The shore station has a garage floor that a tracked robot drives onto. Please design the lengthwise members that carry this floor.

Take the ground as datum. The floor sheet's underside lies 40 mm above it. Each member runs between two upright faces 1700 mm apart, on neighbours 50 mm wide. The same piece serves at the outer edges and under the tracks.

The worst load is half the robot with its sludge, 2.8 kN, spread over the middle 1000 mm of one member. On uneven ground only its ends may be supported. It stands outdoors, is painted, and gets wet and muddy. We need 240 a year.

The height is fixed at 40 mm and the neighbours are 50 wide, so a 50 × 40 rectangular tube laid flat fits both. It is S235, which welds to the frame and floor without special care, and it is simply sawn square to 1700.

The wall is 3 mm. Supported only at its ends, the tube sees 2.8 kN × (1.7 / 4 − 1.0 / 8) m = 0.84 kN m. Where the vent hole weakens mid-span, the section modulus is about 5250 mm³, which makes 160 MPa, about two thirds of yield.

Welding closes both ends. One 7 mm hole in the middle of the underside lets the hot air out during welding, and later drains any water.

The part in CadQuery (millimetres):

```python
"""Side sill, lying along x; the origin is in the middle of the tube, 20 mm above the ground."""

import cadquery as cq

STATION_L = 1800
TUBE = 50
SILL_H, SILL_WALL = 40, 3


def box_section(length, w, h, wall):
    outer = cq.Workplane("XY").box(length, w, h).edges("|X").fillet(1.5 * wall)
    inner = (
        cq.Workplane("XY")
        .box(length, w - 2 * wall, h - 2 * wall)
        .edges("|X")
        .fillet(0.5 * wall)
    )
    return outer.cut(inner)


span = STATION_L
h = SILL_H
wall = SILL_WALL

tube = box_section(span - 2 * TUBE, TUBE, h, wall)
drain = cq.Workplane("XY", origin=(0, 0, -h / 2)).circle(7 / 2).extrude(wall)
tube = tube.cut(drain)  # vents the weld and drains

result = tube
```
